A quadcopter's nose pod shelters 2.4 and 5.8 GHz radios, holds the pilot's camera and seats a strapped action camera, a 38 mm cube that presses with 6.6 N. Taking x forward from the craft's centre and heights from the floor plate, it fits hexagonal posts, 5.5 mm across flats and 20 mm high, at (5, ±23) under a deck that ends at x 18.5, and an M3 screw from below at (67.5, 0); the pilot's camera, 19 mm wide with M2 side threads, pivots at x 58.2, height 17.8, and tilts 15 to 45 degrees with a 13 mm lens reaching 10 mm forward. Radios and a capacitor fill x 23 to 55, with an aerial 16.2 mm high at x 43, motor leads enter beside the posts, and propellers sweep 63.5 mm round (83.1, ±83.1); 300 a year, crashed often.

Radio waves must pass and crashes are certain, so the pod is tough PA12. At 300 a year a mould would not pay, and sintering from powder makes the hollow shape without supports.

Most walls are 2 mm. Two ears with round 6.6 mm holes slide over the posts at any angle of their flats, and the deck traps them. Each has 2 x 1.5 x 3.8 = 11.4 mm² of section, about 550 N at 48 MPa. Below the ears the sides are cut away for the motor leads.

The roof is a ramp at 28 degrees whose foot meets a shelf face square to it, so the cube rests on both. Slots at the ramp's foot and through the sides take its strap.

Inside, two cone-shaped pads reach in to the camera's 19 mm width, and its screws clamp 1.5 mm of wall. The lens window is shaped as the lens's sweep, so its ends stop the tilt. A boss in the nose holds a threaded insert.

CAD program (CadQuery, mm):

```python
"""Pod."""

import math
import cadquery as cq

BAY = 20  # floor plate to deck
M2_CLEAR = 2.2
FRONT_POST = (5, 23)
POSTS = (FRONT_POST, (FRONT_POST[0], -FRONT_POST[1]))
NOSE_X = 74.3
CHEEK = (63.7, 15.5)  # where the V of the nose meets the pod's sides
NOSE_SCREW_X = 67.5
TOP_FRONT = 18.5
POD_WALL, POD_EDGE_R, LEDGE_R = 2, 1.8, 1.5
POD_BACK = TOP_FRONT + 0.2
SHELF_X, SHELF_H, SHELF_CHAMFER = 23.1, 21.8, 1.8  # its face stands square to the ramp
RAMP_FOOT, RAMP_ANGLE = (25.5, 17.3), 28
KNEE_H, BROW_ANGLE = 15.2, 33  # the nose leans back from the knee
PANEL_RIM, PANEL_DEPTH = 2, 1.2
SKIRT_FRONT, SKIRT_CREASE = 62.3, (24.2, 21.5)
LEDGE_ANGLE, LEDGE_FALL = 22.5, 17  # the skirt's ledge drops forward and outward
SKIRT_HEEL, EAR_ROOT = 32.7, 12
EAR_R, EAR_T, EAR_INSIDE = 4.8, 3.8, 19.5
EAR_HOLE, EAR_LEAD_IN = 6.6, 0.4  # round, so that it takes a standoff at any angle
STRAP_SLOT, STRAP_ALONG, STRAP_BELOW = (19, 2.8), 19.2, 4
FOOT_SLOT, FOOT_SLOT_X = (18, 1.6), 27
POD_ROOF = 15.5  # underside of the shelf
INSERT_D, INSERT_L, BOSS_D, BOSS_H = 4, 4, 8.5, 6.6
PIVOT_X, PIVOT_H = 58.2, 17.8
PIVOT_BORE_D, PIVOT_WALL, PIVOT_PAD_R = 5.6, 1.5, 3.8
TILT_RANGE = (15, 45)
CAMERA_W = 19  # micro FPV camera standard: 19 mm wide, M2 in each side
LENS_D = 13
LENS_FRONT = 10
LENS_PLAY = 0.2


def tan(degrees):
    return math.tan(math.radians(degrees))


def turned(x, y, degrees):
    """The point (x, y) turned about the origin."""
    c, s = math.cos(math.radians(degrees)), math.sin(math.radians(degrees))
    return x * c - y * s, x * s + y * c


def ramp_height(x):
    return RAMP_FOOT[1] + (x - RAMP_FOOT[0]) * tan(RAMP_ANGLE)


def beyond(origin, normal, inset):
    """A block that fills all beyond a plane, which the inset moves back."""
    return (
        cq.Workplane(cq.Plane(origin, normal=normal))
        .workplane(offset=-inset)
        .rect(4 * NOSE_X, 4 * NOSE_X)
        .extrude(2 * NOSE_X)
    )


def hood(inset):
    """The faceted hood over the camera; with an inset, the room inside it."""
    sweep = math.degrees(math.atan2(NOSE_X - CHEEK[0], CHEEK[1]))
    drop = inset / math.cos(math.radians(RAMP_ANGLE))
    if inset:
        back = [
            (POD_BACK - 1, -1),
            (POD_BACK - 1, POD_ROOF),
            (RAMP_FOOT[0] + (POD_ROOF + drop - RAMP_FOOT[1]) / tan(RAMP_ANGLE), POD_ROOF),
        ]
    else:
        back = [(POD_BACK, 0), (POD_BACK, SHELF_H), (SHELF_X, SHELF_H), RAMP_FOOT]
    front = [(NOSE_X + 1, ramp_height(NOSE_X + 1) - drop), (NOSE_X + 1, back[0][1])]
    solid = (
        cq.Workplane("XZ")
        .polyline(back + front)
        .close()
        .extrude(CHEEK[1] - inset - (PANEL_DEPTH if inset else 0), both=True)
    )
    for side in (1, -1):
        for lean in (0, BROW_ANGLE):
            solid = solid.cut(beyond((NOSE_X, 0, KNEE_H), (1, side * tan(sweep), tan(lean)), inset))
    return solid


def skirt(inset):
    """The flared sides, which run back and up into the two ears; with an inset, the room inside."""
    flare = (FRONT_POST[0] + 1, FRONT_POST[1] + EAR_R - 0.15)
    if inset:
        half = [
            (POD_BACK - 4, SKIRT_CREASE[1] - inset + 1),
            (SKIRT_CREASE[0], SKIRT_CREASE[1] - inset),
            (SKIRT_FRONT - 4, CHEEK[1] - inset),
        ]
    else:
        half = [(POD_BACK, EAR_INSIDE), (FRONT_POST[0], EAR_INSIDE), flare, SKIRT_CREASE, (SKIRT_FRONT, CHEEK[1])]
    solid = (
        cq.Workplane("XY")
        .polyline([(x, -y) for x, y in half] + half[::-1])
        .close()
        .extrude(POD_ROOF if inset else BAY)
    )
    if not inset:
        solid = solid.union(cq.Workplane("XY").pushPoints(POSTS).circle(EAR_R).extrude(BAY))
    for side in (1, -1):  # all above the ledge, ahead of the ear's shoulder
        above = (
            cq.Workplane("XY")
            .center(0, side * CHEEK[1])
            .box(2 * NOSE_X, 2 * CHEEK[1], 2 * BAY, centered=(True, True, False))
            .intersect(
                beyond((POD_BACK + 0.5, side * CHEEK[1], BAY), (tan(LEDGE_ANGLE), side * tan(LEDGE_FALL), 1), inset)
            )
            .intersect(beyond((POD_BACK + 0.5, 0, BAY), (1, 0, 1), inset))
        )
        solid = solid.cut(above)
    if not inset:
        seat = (  # the action camera's seat, between shelf and ramp
            cq.Workplane("XZ")
            .polyline([RAMP_FOOT, (NOSE_X, ramp_height(NOSE_X)), (SHELF_X, ramp_height(NOSE_X)), (SHELF_X, SHELF_H)])
            .close()
            .extrude(FRONT_POST[1], both=True)
        )
        solid = solid.cut(seat)
        solid = (
            solid.faces("#Z")
            .filter(lambda f: f.normalAt().y * f.Center().y > CHEEK[1] and f.Center().x > EAR_ROOT)
            .edges()
            .filter(lambda e: e.Center().x > POD_BACK + 1 and e.BoundingBox().zmin > 1)
            .fillet(LEDGE_R)
        )
    return solid


def lens_window():
    """The room that the lens sweeps; its ends stop the tilt."""
    radius = LENS_D / 2 + LENS_PLAY
    margin = math.degrees(LENS_PLAY / LENS_FRONT)
    ends = (TILT_RANGE[0] + margin, TILT_RANGE[1] - margin)
    reach = NOSE_X - PIVOT_X + 2
    window = (
        cq.Workplane("XZ", origin=(PIVOT_X, 0, PIVOT_H))
        .polyline([(0, 0)] + [turned(reach, 0, tilt) for tilt in ends])
        .close()
        .extrude(radius, both=True)
    )
    for tilt in ends:
        axis = cq.Location((PIVOT_X, 0, PIVOT_H), (0, 90 - tilt, 0))
        window = window.union(cq.Workplane(cq.Plane(axis)).circle(radius).extrude(reach))
    return window


inner_side = CHEEK[1] - POD_WALL - PANEL_DEPTH
room = hood(POD_WALL).union(skirt(POD_WALL))
for side in (1, -1):  # cheeks that clamp the camera
    rise = inner_side - CAMERA_W / 2
    room = room.cut(
        cq.Solid.makeCone(
            PIVOT_PAD_R,
            PIVOT_PAD_R + rise,
            rise,
            cq.Vector(PIVOT_X, side * CAMERA_W / 2, PIVOT_H),
            cq.Vector(0, side, 0),
        )
    )
room = room.cut(cq.Workplane("XY", origin=(NOSE_SCREW_X, 0, -1)).circle(BOSS_D / 2).extrude(BOSS_H + 1))

pod = (
    hood(0)
    .edges()
    .filter(lambda e: e.Center().x > SHELF_X + 5 and e.Center().z > 1 and abs(e.Center().z - KNEE_H) > 0.01)
    .fillet(POD_EDGE_R)
)
for side in (1, -1):
    bevel = (  # bevelled ends of the shelf
        cq.Workplane("YZ", origin=(POD_BACK, 0, 0))
        .polyline([
            (side * CHEEK[1], SHELF_H - SHELF_CHAMFER),
            (side * CHEEK[1], SHELF_H),
            (side * (CHEEK[1] - SHELF_CHAMFER), SHELF_H),
        ])
        .close()
        .extrude(RAMP_FOOT[0] - POD_BACK)
    )
    rim = PANEL_RIM / math.cos(math.radians(RAMP_ANGLE))
    rise = (ramp_height(SKIRT_FRONT) - rim - KNEE_H) / (1 + tan(BROW_ANGLE) * tan(RAMP_ANGLE))
    panel = (  # sunk side panel
        cq.Workplane("XZ", origin=(0, side * CHEEK[1], 0))
        .polyline([
            (RAMP_FOOT[0], RAMP_FOOT[1] - rim),
            (RAMP_FOOT[0], 1),
            (SKIRT_FRONT, 1),
            (SKIRT_FRONT, KNEE_H),
            (SKIRT_FRONT - rise * tan(BROW_ANGLE), KNEE_H + rise),
        ])
        .close()
        .extrude(PANEL_DEPTH, both=True)
    )
    pod = pod.cut(bevel).cut(panel)
pod = pod.union(skirt(0))

lead_opening = (  # open below the ears, for the motor leads
    cq.Workplane("XZ")
    .polyline([(0, 0), (SKIRT_HEEL, 0), (EAR_ROOT, BAY - EAR_T), (0, BAY - EAR_T)])
    .close()
    .extrude(FRONT_POST[1] + 2 * EAR_R, both=True)
)
pod = pod.cut(lead_opening).cut(room).cut(lens_window())

for x, y in POSTS:
    pod = pod.cut(cq.Workplane("XY", origin=(x, y, BAY - EAR_T)).circle(EAR_HOLE / 2).extrude(EAR_T))
    pod = pod.cut(
        cq.Solid.makeCone(EAR_HOLE / 2 + EAR_LEAD_IN, EAR_HOLE / 2, EAR_LEAD_IN, cq.Vector(x, y, BAY - EAR_T))
    )

# slot for the action camera's strap, and the camera's pivot
strap_slot = (
    cq.Workplane("XZ", origin=(RAMP_FOOT[0], 0, RAMP_FOOT[1]))
    .transformed(rotate=(0, 0, RAMP_ANGLE))
    .center(STRAP_ALONG, -STRAP_BELOW)
    .slot2D(*STRAP_SLOT)
    .extrude(CHEEK[1], both=True)
)
pivot = cq.Workplane("XZ", origin=(PIVOT_X, 0, PIVOT_H)).circle(M2_CLEAR / 2).extrude(CHEEK[1], both=True)
pod = pod.cut(strap_slot).cut(pivot)
for side in (1, -1):
    pod = pod.cut(
        cq.Workplane("XZ", origin=(PIVOT_X, side * (CAMERA_W / 2 + PIVOT_WALL), PIVOT_H))
        .circle(PIVOT_BORE_D / 2)
        .extrude(-side * CHEEK[1])
    )

foot = cq.Plane((FOOT_SLOT_X, 0, ramp_height(FOOT_SLOT_X)), xDir=(0, 1, 0), normal=(-tan(RAMP_ANGLE), 0, 1))
pod = pod.cut(  # strap slot at the foot of the ramp
    cq.Workplane(foot).slot2D(*FOOT_SLOT).extrude(2 * POD_WALL, both=True)
)
pod = pod.cut(cq.Workplane("XY", origin=(NOSE_SCREW_X, 0, 0)).circle(INSERT_D / 2).extrude(INSERT_L + 1))

result = pod
```
